Drum legs end in a 9 mm chromed steel rod with a 1 mm chamfer, straight and upright for its last 16 mm before a bend begins. This part covers that end, grips the stage floor and keeps the steel off it. Each leg brings down up to 150 N, with the shaking of every stroke, and the drum may be set at a slight tilt. It must stay on when the leg is pulled out and carried, yet be replaceable by hand. Floors may be wet or dirty. Each drum has three legs, which makes 15,000 a year.

Natural rubber grips, damps the strokes and can stretch over the rod, so neither glue nor a clip is needed. It is compression moulded.

The bore is 8.3 mm, 0.7 mm under the rod's size, and that stretch of about 8% holds it on. The rod's chamfered tip is 7 mm across and starts in it easily. The bore is 16 mm deep, all the straight length there is.

Below the rod is 5 mm of solid rubber. The outside grows from 13.5 mm at the mouth to 16.5 mm level with the rod's tip, and the mould parts at that widest line. The lower edge is rounded by 3 mm, so a tilted leg does not stand on a sharp corner. About 10 mm of flat remains: 150 / 83 = 1.8 MPa on the floor. No steel disc spreads the load under the rod, so wear there should be watched.

The model, in FreeCAD:

```python
"""Foot, drawn upside down: the mouth is at z = 0, and the face that stands on the floor is on top, at z = 21."""

import FreeCAD as App
import Part
from FreeCAD import Vector

FOOT_L, FOOT_D, FOOT_MOUTH, FOOT_BORE, FOOT_DEEP = 21, 16.5, 13.5, 8.3, 16  # one on each leg

foot = Part.makeCone(FOOT_MOUTH / 2, FOOT_D / 2, FOOT_DEEP)
foot = foot.fuse(Part.makeCone(FOOT_D / 2, FOOT_D / 2 - 0.2, FOOT_L - FOOT_DEEP, Vector(0, 0, FOOT_DEEP)))
foot = foot.cut(Part.makeCylinder(FOOT_BORE / 2, FOOT_DEEP))

foot = foot.makeFillet(3, [e for e in foot.Edges if e.BoundBox.ZMin > FOOT_L - 0.1])
foot = foot.makeFillet(0.8, [e for e in foot.Edges if e.BoundBox.ZMax < 0.1])

result = foot
Part.show(result)
```
